Design the swinging gear case for a floor robot's right drive wheel. Datum: wheel axle, at the case face toward the wheel.

- Axle bearing 5 × 11 × 5, from 7 to 2 mm inboard, inside a 16 mm recess of the wheel.
- Wheel 70 mm across, from 0.8 to 18.8 inboard; its face toward the case is hollow, at least 4 mm deep, from 10 to 29 mm off the axle.
- Motor inboard: 24.4 mm can, 6.4 mm boss, screws 17 apart; shaft 51.8 forward, 9.1 up.
- Gear pins, 2 mm, 19.6 and 37.6 along that line. Gears up to 32 mm across run 2.6 to 12.1 outboard; a lid closes at 12.6.
- Hinge pin, 4 mm, 56 forward, 14 down, between cheeks 22.6 inboard and 15.7 outboard.
- Spring hook, 0.7 mm wire, 8.3 N rearward: 58.9 forward, 31 up, 11.3 outboard.
- Stops: 19.4 above the axle; after 25° of drop, a block 38.7 forward, 20.8 down.
- At full drop it presses a switch lever 43 forward, 29 up, ending 5.4 inboard.

Load: 40 N up at the tyre, 9.8 inboard; 0.45 N m. 100,000 a year.

One piece has to hold bearing, motor, gear pins and hinge in line, so I mould it in PA6-GF30, which is stiff and takes a press fit. The floor is 2 mm thick and the walls 1.8 mm.

The bearing sits in a boss that stands out 8.4 mm, into the wheel's recess. That brings its middle within 5.3 mm of the tyre's, and the narrow gap round the boss hinders hair. Eight lands in the seat crush to take up moulding scatter.

The upper stop meets the case almost straight above the axle, so the 40 N mostly twists the arm, which the long hinge bears.

The hinge boss is 37.7 mm long. Two core pins meet in its middle, where the bore is 4.1 mm; draft opens it to 4.5 mm at the mouths, which lets the arm tilt by up to 0.75°.

A ribbed horn carries the spring's eye 45 mm above the hinge: 8.3 × 45 / 56 = 6.7 N at the tyre. Its finger reaches 9.3 mm inboard and presses the switch.

The model, in build123d:

```python
"""Right wheel arm. The origin is the brief's datum; x points forward, y up and z outboard.
ARM_X and PIVOT_BOSS_X count from the robot's middle, PIVOT_Z from the floor."""

import math
from build123d import *

WALL = 2.0
THIN = 1.8  # wall of the small housings
DRAFT = 0.6
COVE_R = 0.9
SMALL_BOSS_R = 2.4
SMALL_PILOT_R = 0.87
CRUSH = 0.045  # by how much the ribs of a seat stand into a bearing
SIDES = (1, -1)  # the motor's screws, above and below its shaft
PINION_TEETH = 12
STAGES = [(0.5, 48), (0.6, 48), (0.7, 44)]  # module and teeth of the wheel, from the motor on
THIRD_U, SECOND_U, FIRST_U = (m * (z + PINION_TEETH) / 2 for m, z in reversed(STAGES))
GEAR_U = (THIRD_U + SECOND_U, THIRD_U)  # first and second cluster gear, from the output
MOTOR_U = THIRD_U + SECOND_U + FIRST_U
GEAR_LOW = 2.6
CASE_RIM, CASE_R = 12.6, 17.6
GEAR_PIN = (2, 14)
GEAR_PIN_Z = -0.3
MOTOR_SCREW_X = 8.5
MOTOR_BOSS = 6.4
WHEEL_R = 35
ARM_X = 122.3  # the gear case's face toward the wheel
TRAIN_TILT = 10
PIVOT_Y = 56
PIVOT_Z = 21
PIVOT_PIN = (4, 60)
ARM_BEARING, ARM_BEARING_Z = (5, 11, 5), -7  # 685
ARM_SCREWS = [(-21, 0), (46, 16.2), (36, -17.2)]  # along and across the train; the last one is the lower stop
HORN_FOOT, HORN_TIP, SPRING_EYE, FINGER = (55, 19), (64, 33), (58.9, 31), (62.5, 30.5)  # from the axle
EYE_R = 0.8


def polar(r, angle, about=(0, 0)):
    return about[0] + r * math.cos(math.radians(angle)), about[1] + r * math.sin(math.radians(angle))


def lean(height, draft=DRAFT):
    return height * math.tan(math.radians(draft))


def outline(*points):
    """A closed outline through (x, y) or (x, y, corner radius)."""
    area = sum(a[0] * b[1] - a[1] * b[0] for a, b in zip(points, points[1:] + points[:1]))
    face = Face(Wire.make_polygon([p[:2] for p in (points if area > 0 else points[::-1])]))
    for p in points:
        if len(p) > 2 and p[2]:
            face = face.fillet_2d(p[2], [face.vertices().sort_by_distance((*p[:2], 0))[0]])
    return face


def rect(x0, x1, y0, y1, r=0):
    return outline((x0, y0, r), (x1, y0, r), (x1, y1, r), (x0, y1, r))


def disc(x, y, r):
    return Face(Wire.make_circle(r, Plane((x, y, 0))))


def discs(places, r):
    return [disc(x, y, r) for x, y in places]


def bar(a, b, width):
    """A straight rib from a to b."""
    dx, dy = polar(width / 2, math.degrees(math.atan2(b[1] - a[1], b[0] - a[0])) + 90)
    return outline((a[0] + dx, a[1] + dy), (a[0] - dx, a[1] - dy), (b[0] - dx, b[1] - dy), (b[0] + dx, b[1] + dy))


def hull(*circles):
    """The outline that a band takes round circles (x, y, r), given anticlockwise."""
    ways = []
    for a, b in zip(circles, circles[1:] + circles[:1]):
        ways.append(math.degrees(math.atan2(b[1] - a[1], b[0] - a[0]) - math.acos((a[2] - b[2]) / math.dist(a[:2], b[:2]))))
    edges = []
    for k, (a, b) in enumerate(zip(circles, circles[1:] + circles[:1])):
        turn = (ways[k] - ways[k - 1]) % 360
        edges.append(Edge.make_three_point_arc(*(polar(a[2], ways[k - 1] + turn * f, a) for f in (0, 0.5, 1))))
        edges.append(Edge.make_line(polar(a[2], ways[k], a), polar(b[2], ways[k], b)))
    return Face(Wire(edges))


def prisms(sketches, z0, z1, draft=DRAFT):
    """Outlines that lie at z0, drawn to z1 and narrowing that way by the draft."""
    way, solids = 1 if z1 > z0 else -1, []
    for sketch in sketches if isinstance(sketches, (list, tuple)) else [sketches]:
        for face in sketch.faces():
            solid = Solid.extrude(face.moved(Pos(0, 0, z0)), (0, 0, z1 - z0))
            sides = [f for f in solid.faces() if f.bounding_box().size.Z > abs(z1 - z0) / 2]
            solids.append(solid.draft(sides, Plane((0, 0, z0), z_dir=(0, 0, way)), draft) if draft else solid)
    return solids


def prism(sketch, z0, z1, draft=DRAFT):
    return prisms(sketch, z0, z1, draft)[0]


def pad(sketches, z0, z1, draft=DRAFT):
    add(prisms(sketches, z0, z1, draft))


def pocket(sketches, z0, z1, draft=DRAFT):
    add(prisms(sketches, z0, z1, draft), mode=Mode.SUBTRACT)


def rounded(face, r, hollow=False):
    """An outline with its outward corners rounded, or its hollow ones."""
    corners = []
    for vertex in face.vertices():
        at = Vector(vertex)
        ways = [(1 - 2 * t) * (edge % t) for edge in face.edges() for t in (0, 1) if (edge @ t - at).length < 1e-4]
        if ways[0].get_angle(ways[1]) < 175 and face.is_inside(at + (ways[0] + ways[1]).normalized() * 0.05) != hollow:
            corners.append(vertex)
    return face.fillet_2d(r, corners) if corners else face


def coved(face, floor, mouth, draft=DRAFT):
    """A hollow whose outline lies on its floor and widens toward its mouth, with all its inside corners rounded."""
    room = prism(rounded(face, COVE_R + 0.2), floor, mouth, -draft)
    return room.fillet(COVE_R, room.edges().filter_by_position(Axis.Z, floor - 0.01, floor + 0.01))


def hollows(sketch, floor, mouth, draft=DRAFT):
    add([coved(face, floor, mouth, draft) for face in sketch.faces()], mode=Mode.SUBTRACT)


def holes(places, r, z0, z1):
    pocket(discs(places, r), z0, z1, 0)


def pilots(places, r, z0, z1):
    """Holes for thread-forming screws, with the radius r half-way down."""
    pocket(discs(places, r + lean(abs(z1 - z0)) / 2), z0, z1)


def inside_corners(part):
    """The edges along which two faces meet in a sharp inside corner."""
    sides, corners = {}, ShapeList()
    for face in part.faces():
        for edge in face.edges():
            sides.setdefault(edge, []).append((edge, face))
    for (edge, face), (_, other) in (pair for pair in sides.values() if len(pair) == 2):
        a, b = face.normal_at(edge @ 0.5), other.normal_at(edge @ 0.5)
        if a.get_angle(b) > 30 and a.cross(b).dot(edge % 0.5) < 0:
            corners.append(edge)
    return corners


def corners_at(part, *levels):
    """The inside corners that lie flat at one of these heights."""
    return inside_corners(part).filter_by(lambda edge: any(all(abs((edge @ t).Z - z) < 0.01 for t in (0, 0.5, 1)) for z in levels))


def turned(*profile):
    """A profile (r, z) or (r, z, corner radius), revolved about z."""
    return Solid.revolve(Plane.XZ * outline(*profile), 360, Axis.Z)


def turn(point, angle, about=(0, 0)):
    dx, dy = point[0] - about[0], point[1] - about[1]
    return polar(math.hypot(dx, dy), math.degrees(math.atan2(dy, dx)) + angle, about)


def crush_ribs(r, z0, z1):
    """Flutes a bearing's seat; the eight lands that are left give way and take up the moulding's scatter."""
    pocket(disc(0, 0, r + 0.3) - disc(0, 0, r - 0.5) - [Rot(0, 0, a) * rect(0, r + 1, -0.45, 0.45) for a in range(0, 360, 45)], z0, z1, 0.8)


def case_outline(grow=0.0, tilt=0.0):
    """The room round the gear train."""
    circles = [(0, 0, CASE_R), (MOTOR_U, -MOTOR_SCREW_X, 3.6), (MOTOR_U, 0, 5.5), (MOTOR_U, MOTOR_SCREW_X, 3.6)]
    return hull(*((*turn(c, tilt), c[2] + grow) for c in circles))


def gear_room(tilt):
    """Hollows a gear case, and gives it the seats of the pins and the motor."""
    pins = [polar(u, tilt) for u in GEAR_U]
    hollows(case_outline(-lean(CASE_RIM - WALL), tilt), WALL, CASE_RIM)
    pad(discs(pins, 2.1), GEAR_LOW - 0.1, -1.5, 2)
    holes(pins, GEAR_PIN[0] / 2 - 0.011, GEAR_PIN_Z, GEAR_LOW)
    holes([polar(MOTOR_U, tilt)], MOTOR_BOSS / 2 + 0.05, 0, WALL)
    holes([turn((MOTOR_U, s * MOTOR_SCREW_X), tilt) for s in SIDES], 1.4, 0, WALL)


ARM_PIVOT = (PIVOT_Y, PIVOT_Z - WHEEL_R)
ARM_BOSSES = [turn(p, TRAIN_TILT) for p in ARM_SCREWS]
PIVOT_BOSS_X = (100, 137.7)
PIVOT_WAIST = sum(PIVOT_BOSS_X) / 2 - ARM_X  # where the two core pins meet

bore, foot = ARM_BEARING[1] / 2, ARM_BEARING_Z - 1.4
with BuildPart() as arm:
    ribs = [bar(ARM_PIVOT, ARM_BOSSES[2], 2.6), bar(ARM_PIVOT, turn((MOTOR_U, -MOTOR_SCREW_X), TRAIN_TILT), 3), bar(HORN_FOOT, HORN_TIP, 2.8)]
    pad([case_outline(THIN, TRAIN_TILT), *discs(ARM_BOSSES, SMALL_BOSS_R), *ribs], CASE_RIM, 0)
    pad(disc(*ARM_PIVOT, 4.4), CASE_RIM, PIVOT_BOSS_X[0] - ARM_X)
    pad(disc(*ARM_PIVOT, 4.4), CASE_RIM, PIVOT_BOSS_X[1] - ARM_X)
    pad(disc(*FINGER, 2.2), CASE_RIM, -9.3)  # presses the lift switch
    pad(hull((*SPRING_EYE, 2.2), (*FINGER, 2.6)), CASE_RIM, CASE_RIM - 2.6, 0)
    pad(disc(0, 0, bore + THIN), 0, foot)
    fillet(corners_at(arm.part, 0).sort_by(SortBy.LENGTH)[-1], COVE_R)
    gear_room(TRAIN_TILT)
    # bearing seat with its lead-in and shoulder
    add(turned((0, foot), (bore - 1, foot), (bore - 1, ARM_BEARING_Z), (bore - CRUSH, ARM_BEARING_Z), (bore - CRUSH, ARM_BEARING_Z + ARM_BEARING[2]), (bore + 0.4, WALL), (0, WALL)), mode=Mode.SUBTRACT)
    crush_ribs(bore, WALL, ARM_BEARING_Z)
    for x in PIVOT_BOSS_X:
        pocket(disc(*ARM_PIVOT, PIVOT_PIN[0] / 2 + 0.05 + lean(abs(x - ARM_X - PIVOT_WAIST))), x - ARM_X, PIVOT_WAIST)
    holes([SPRING_EYE], EYE_R, 0, CASE_RIM)
    pilots(ARM_BOSSES, SMALL_PILOT_R + 0.05, CASE_RIM, 1.5)  # wider for glass-filled nylon

result = arm.part
```
